Each leg of a cargo drone's landing gear needs a joint to the flat underside of the frame. That face has two M8 threads, 76 mm apart on a line across the aircraft; their midpoint is the datum. The leg is a square tube, 45 mm outside and 40 mm inside, leaning 13.5° outboard on its way down, its top cut level 12 mm below the frame's face. Its axis, produced upward, meets the frame's face 3.7 mm inboard of the datum. Its front and rear walls each have an 8.2 mm hole, 38 mm down that axis. A hard landing puts 3.0 kN upward on the leg's foot, 156 mm outboard of its top, so the joint takes about 470 N m. It lives outdoors in rain and mud. The shop needs 160 a year.

The joint must turn a leaning tube into a flat bolted face and carry 470 N m. I make flange and tongue in one piece of 6061, milled as a profile 39.7 mm deep; a welded bracket would lose strength beside its seams.

The tongue is 39.7 mm square, to slide into the 40 mm tube, and 44 mm long. It carries the lean, so the flange stays flat on the frame. One M8 thread runs right across it and takes a screw from each wall of the leg. Of the tube's end, only the inboard and outboard walls meet the flange, which is no deeper than the tongue. Where the tongue meets the flange, a 5.5 mm radius relief on each side lets them seat fully. That leaves a neck of 29.8 mm: 470,000 / (39.7 × 29.8² / 6) = 80 MPa, well below the alloy's yield of about 240 MPa.

The flange is 94 × 12 mm with two 9 mm holes for the frame's screws.

The model, in CadQuery:

```python
"""Leg mount, drawn on its side: the origin is the datum on the frame's face, x points outboard and y up."""

import math
import cadquery as cq

ARM_Z = 730
CLEAR = {3: 3.4, 4: 4.5, 5: 5.5, 6: 6.6, 8: 9, 10: 11, 12: 13.5}
FRAME_H = 100
SKID_X = 520
SKID_D = 38
LEG_R = 730
LEG_LEAN = 13.5
TONGUE_W, TONGUE_L, TONGUE_SCREW, RELIEF_R = 39.7, 44, 26, 5.5
MOUNT_L, MOUNT_T, MOUNT_SCREW = 94, 12, 38
LEG_TOP = (ARM_Z - FRAME_H / 2 - MOUNT_T - SKID_D / 2) / math.cos(math.radians(LEG_LEAN))


def polar(r, angle):
    return r * math.cos(math.radians(angle)), r * math.sin(math.radians(angle))


def turned(x, y, angle):
    c, s = polar(1, angle)
    return x * c - y * s, x * s + y * c


MOUNT_X = SKID_X - LEG_TOP * math.sin(math.radians(LEG_LEAN)) - LEG_R / 2  # the leg's top, from the middle of the mount


def on_leg(x, y):
    """A point given along the leaning leg, from the middle of its top."""
    dx, dy = turned(x, y, LEG_LEAN)
    return MOUNT_X + dx, -MOUNT_T + dy


def tongue_side(side):
    """One side of the tenon that goes into a leg, from root to tip, with a relief for the cutter."""
    slope = math.tan(math.radians(LEG_LEAN))
    x = side * TONGUE_W / 2
    root = -slope * x
    relief = root - RELIEF_R * math.hypot(1, slope)
    return [
        on_leg(x, root),
        on_leg(x, relief + RELIEF_R),
        on_leg(x - side * RELIEF_R, relief),
        on_leg(x, relief - RELIEF_R),
        on_leg(x, -TONGUE_L),
    ]


def leg_mount_outline():
    root_r, top_r, mid_r, low_r, tip_r = tongue_side(1)
    root_l, top_l, mid_l, low_l, tip_l = tongue_side(-1)
    return (
        cq.Workplane("XY")
        .moveTo(-MOUNT_L / 2, 0)
        .lineTo(MOUNT_L / 2, 0)
        .lineTo(MOUNT_L / 2, -MOUNT_T)
        .lineTo(*root_r)
        .lineTo(*top_r)
        .threePointArc(mid_r, low_r)
        .lineTo(*tip_r)
        .lineTo(*tip_l)
        .lineTo(*low_l)
        .threePointArc(mid_l, top_l)
        .lineTo(*root_l)
        .lineTo(-MOUNT_L / 2, -MOUNT_T)
        .close()
    )


MOUNT_HOLE = on_leg(0, -TONGUE_SCREW)

mount = leg_mount_outline().extrude(TONGUE_W / 2, both=True)

# the plate's corners, then the tip of the tongue
mount = mount.edges("|Z").filter(lambda e: abs(e.Center().x) > MOUNT_L / 2 - 0.1).fillet(1)
mount = mount.edges("|Z").filter(lambda e: e.Center().y < -MOUNT_T - TONGUE_L / 2).fillet(2)

leg_hole = cq.Workplane("XY").pushPoints([MOUNT_HOLE]).circle(8 / 2).extrude(TONGUE_W, both=True)
frame_holes = (
    cq.Workplane("XZ")
    .pushPoints([(side * MOUNT_SCREW, 0) for side in (-1, 1)])
    .circle(CLEAR[8] / 2)
    .extrude(MOUNT_T + 1)
)

result = mount.cut(leg_hole).cut(frame_holes)
```
